- Braces the port boom of an underwater vehicle fore and aft, and carries the rear of a sonar head.
- Datum: height from the boom's top face, x from the vehicle's centre line, y aft from the boom's middle. The boom is 30 mm wide and ends at x = 610. On its top a block reaches out to x = 361; past x = 612 an outer boom tilts on a knee, and its end rises up to 4 mm above the datum.
- The vehicle's flat side stands at x = 355. M6 screws enter it at y = 58 and 203, 22 mm below the datum. Each also clamps a zinc anode, 26 mm across, on the shelf, to guard shelf and boom.
- M8 screws go into the boom at x = 395 and 525.
- The sonar's M6 bolts stand at x = 590, y = 0 and 51.
- A lead with a 20 mm plug comes up from below near x = 470, y = 55, to a clip with an M5 screw at x = 422, y = 141.
- Two cable ties go round boom and shelf at x = 452 and 506.
- Load: about 30 N of drag at 1 m/s, and 3 kg of sonar head and guard at 2 g.
- Sea water; 12 a year.

Fore-and-aft stiffness comes from a wide plate lying flat between boom and vehicle. I cut it from 3 mm 5052, a sheet alloy that bends well and stands sea water, and anodise it. Anodised all over, though, it would be insulated from the zinc, which would then guard neither shelf nor boom. So before anodising I have two kinds of patch masked: 26 mm across round each M6 hole on the lip's face away from the vehicle, and 14 mm across round each M8 hole on top. Zinc and screw heads then bear on bare metal, and the M8 screws join the shelf to the boom.

One bend makes the whole shape. A lip 36 mm deep and 228 mm long turns down against the vehicle's side and takes the two M6 screws. Drag of 30 N, 300 mm out, makes 9 N m; over the 145 mm between those screws that is 62 N each.

The plate lies on the boom and reaches 248 mm aft at the side. Its rear outer corner is cut away on a slant, since little load passes there. Behind the boom it runs out to x = 635, under the sonar's rear bolt.

A 28 x 48 mm opening lets the plug through without taking the lead apart. Beside the boom's rear face, two slots of 8 x 3.5 mm let the ties pass. The M8 holes are 9 mm, which takes up the scatter between side and boom.

CAD program (CadQuery, mm):

```python
"""Port shelf. z = 0 is the boom's top face; the boom's middle lies at y = -463."""

import cadquery as cq

CLEAR = {3: 3.4, 4: 4.5, 5: 5.5, 6: 6.6, 8: 9.0}
SHEET = 3.04
WIDTH = 710
DECK_Z = 360
BEND_R = 4
PROFILE = 30
BOOM_Y = -463
BOOM_END = 610
SHELF_BOLT_X = (395, 525)
SHELF_OUT, SHELF_BACK, SHELF_LIP, SHELF_SCREW_Y, SHELF_SCREW_Z = 635, -215, 36, (-405, -260), 338
INLINE_X = 402
INLINE_Y = -322
INLINE_D = 20
CLIP_TAB = 10
SHELF_PASS = (28, 48)
PORT_PASS = (470, -408)
PROFILER_X = 590
CHOCK_L = 54
CHOCK_Y = -412
TIE_X = (452, 506)

PROFILER_SCREWS = [(PROFILER_X, BOOM_Y), (PROFILER_X, CHOCK_Y)]
INLINE_SCREW = (INLINE_X + INLINE_D / 2 + CLIP_TAB, INLINE_Y)
SHELF_FRONT, SHELF_STEP = BOOM_Y - PROFILE / 2, BOOM_Y + PROFILE / 2 + 5

wall, root = WIDTH / 2, WIDTH / 2 + 10

# A sheet bent square: the lip hangs down from the shelf's edge
lip = (
    cq.Workplane("XZ", origin=(wall, SHELF_BACK, SHEET))
    .moveTo(root - wall, 0)
    .lineTo(BEND_R + SHEET, 0)
    .tangentArcPoint((0, -BEND_R - SHEET), relative=False)
    .lineTo(0, -SHELF_LIP)
    .lineTo(SHEET, -SHELF_LIP)
    .lineTo(SHEET, -BEND_R - SHEET)
    .tangentArcPoint((BEND_R + SHEET, -SHEET), relative=False)
    .lineTo(root - wall, -SHEET)
    .close()
    .extrude(SHELF_BACK - SHELF_STEP)
)

shelf = (
    cq.Workplane("XY")
    .polyline([
        (root, SHELF_BACK), (root, SHELF_FRONT), (BOOM_END - 2, SHELF_FRONT), (BOOM_END - 2, SHELF_STEP),
        (SHELF_OUT, SHELF_STEP), (SHELF_OUT, CHOCK_Y + CHOCK_L), (SHELF_OUT - 100, SHELF_BACK),
    ])
    .close()
    .extrude(SHEET)
    .edges("|Z").edges("<Y").fillet(3)
    .edges(cq.selectors.NearestToPointSelector((SHELF_OUT, SHELF_STEP, SHEET / 2))).fillet(5)
    .edges("|Z")
    .edges(cq.selectors.BoxSelector(
        (SHELF_OUT - 101, CHOCK_Y + CHOCK_L - 1, -1), (SHELF_OUT + 1, SHELF_BACK + 1, SHEET + 1)
    ))
    .fillet(20)
)

part = (
    shelf.union(lip)
    .copyWorkplane(cq.Workplane("XY", origin=(0, 0, SHEET)))
    # Masked before anodising: a patch 14 across round each of these holes, on top, for the screw heads
    .pushPoints([(x, BOOM_Y) for x in SHELF_BOLT_X]).hole(CLEAR[8], SHEET)
    .pushPoints(PROFILER_SCREWS).hole(CLEAR[6], SHEET)
    .pushPoints([INLINE_SCREW]).hole(CLEAR[5], SHEET)
)

# Masked too: a patch 26 across round each of these, on the lip's face away from the vehicle, for the zinc
lip_holes = (
    cq.Workplane("YZ", origin=(wall, 0, 0))
    .pushPoints([(y, SHELF_SCREW_Z - DECK_Z) for y in SHELF_SCREW_Y])
    .circle(CLEAR[6] / 2)
    .extrude(SHEET)
)

port = (
    cq.Workplane("XY", origin=(*PORT_PASS, 0))
    .box(*SHELF_PASS, SHEET, centered=(True, True, False))
    .edges("|Z").fillet(7)
)

part = part.cut(lip_holes).cut(port)
for x in TIE_X:
    tie = (
        cq.Workplane("XY", origin=(x - 4, SHELF_STEP - 5.5, 0))
        .box(8, 3.5, SHEET, centered=False)
        .edges("|Z").fillet(1)
    )
    part = part.cut(tie)

result = part
```
